An underwater camera head tilts between two fork cheeks. On one side a trunnion must carry the head, turn it and set its end stops.

Distances are from the head's side face, outward:
- Head: a slot 8 × 5 mm, reaching 7 mm in, with a thread for a central M2.5 screw beyond it. An O-ring of 8 mm bore seals the joint in the face's outer 2 mm.
- Fork: starts at 0.5. An O-ring in it, from 1.1 to 3.1, seals on a 12 mm shaft. A 6701 bearing (12 × 18 × 4) lies from 4 to 8.
- Drive: a gear of module 0.5 with 39 teeth, its axis 22.75 mm away, and a ratio of 52:39. The gear space ends at 12.2.
- Stop: a 3 mm pin at 9 mm radius, square to the slot's 8 mm length, which runs in a groove beyond that space.
- The trunnion goes in from outside, with the head already in the fork.
- Torque: 0.7 N m. 40 a year.

The order of assembly sets the shape: everything that passes the bearing must be 12 mm or less, and the gear must stay outside. One turned piece then does all the jobs, with its teeth hobbed on the outer end. A separate gear would need a joint in a space only about 4 mm long.

The material is 303 stainless, since part of the shaft is wet. The 12 mm shank is ground, for the O-ring runs on it and the bearing slides over it. A 13.4 mm collar, 0.3 mm thick, bears on the bearing's inner ring and keeps the teeth clear of the outer one.

The inner end is a tang of 7.95 × 4.95 mm, which takes the torque so that the central screw only pulls. The screw's head is sunk into the gear.

The gear has 52 teeth and is 3 mm wide. At 0.7 N m its teeth carry 0.7/0.013 = 54 N. A slightly undersize 3 mm hole at 9 mm radius holds the stop pin, which sees about 78 N.

CAD program (CadQuery, mm):

```python
"""Drive trunnion."""

from math import acos, cos, degrees, pi, radians, sin, tan
import cadquery as cq

HEAD_W = 27
TILT_BEARING_X = (31, 35)
STEM_D = 8
STEM_END = 20
TRUNNION_SCREW_X = 35.6
TILT_STOP_R = 9
TILT_MODULE, TILT_TEETH, TILT_GEAR_X = 0.5, (52, 39, 39, 20), (35.3, 38.3)
CLEAR = {2: 2.4, 2.5: 2.9, 3: 3.4, 4: 4.5, 5: 5.5, 6: 6.6, 8: 9}  # ISO 273 medium
CAP_HEAD = {2: 3.8, 2.5: 4.5, 3: 5.5, 4: 7, 5: 8.5, 6: 10, 8: 13}  # ISO 4762
GLAND_W = 2
DOWEL_FIT = 0.02
SLIDE_D = 11.99


def polar(r, angle):
    return r * cos(radians(angle)), r * sin(radians(angle))


def tooth_half_angle(module, teeth, r, backlash, shift=0.0):
    """Half the angle of a 20 degree involute tooth at radius r."""
    involute, pressure, pitch_r = (lambda a: tan(a) - a), radians(20), module * teeth / 2
    thick = module * (pi / 2 + 2 * shift * tan(pressure)) - backlash
    return degrees(thick / 2 / pitch_r + involute(pressure) - involute(acos(min(pitch_r * cos(pressure) / r, 1))))


def backlash_of(module):
    return 0.08 * module


def spur(workplane, module, teeth):
    """The outline of a spur gear, with a tooth on +x."""
    pitch_r = module * teeth / 2
    root, tip = pitch_r - 1.25 * module, pitch_r + module
    flank = [(r, tooth_half_angle(module, teeth, r, backlash_of(module))) for r in (root, pitch_r, tip)]
    outline = workplane.moveTo(*polar(root, -flank[0][1]))
    for k in range(teeth):
        up, down = ([polar(r, 360 * k / teeth + side * a) for r, a in flank] for side in (-1, 1))
        outline = (
            outline.threePointArc(up[1], up[2])
            .lineTo(*down[2])
            .threePointArc(down[1], down[0])
        )
        if k < teeth - 1:
            outline = outline.lineTo(*polar(root, 360 * (k + 1) / teeth - flank[0][1]))
    return outline.close()


TANG = (STEM_D, 5)
TRUNNION_SHANK = [
    (STEM_D / 2, HEAD_W),
    (SLIDE_D / 2 - 0.4, HEAD_W),
    (SLIDE_D / 2, HEAD_W + 0.4),
    (SLIDE_D / 2, TILT_BEARING_X[1]),
    (6.7, TILT_BEARING_X[1]),
    (6.7, TILT_GEAR_X[0]),
]  # its collar holds the head between the bearings


def make_drive_trunnion():
    """z runs outward along the tilt axis from the head's centre, so that the head's side face is z = 27; a screw draws its tang into the head's slot, and its gear carries the stop pin"""
    back, face = TILT_GEAR_X
    end = STEM_END + 0.3
    shank = (
        cq.Workplane("XZ")
        .polyline([(0, end), (STEM_D / 2 - 0.3, end), (STEM_D / 2, end + 0.3), *TRUNNION_SHANK, (0, back)])
        .close()
        .revolve(360, (0, 0), (0, 1))
    )
    around_tang = (
        cq.Workplane("XY", origin=(0, 0, STEM_END))
        .circle(STEM_D)
        .slot2D(TANG[0] - 0.05, TANG[1] - 0.05)
        .extrude(HEAD_W - GLAND_W + 0.1 - STEM_END)
    )
    gear = spur(cq.Workplane("XY", origin=(0, 0, back)), TILT_MODULE, TILT_TEETH[0]).extrude(face - back)
    return (
        shank.cut(around_tang)
        .union(gear)
        .faces(">Z")
        .workplane(origin=(0, 0, face))
        .cboreHole(CLEAR[2.5], CAP_HEAD[2.5] + 0.5, face - TRUNNION_SCREW_X)
        .faces(">Z")
        .workplane(origin=(0, 0, face))
        .pushPoints([(0, -TILT_STOP_R)])
        .hole(3 - DOWEL_FIT, face - back)
    )


result = make_drive_trunnion()
```
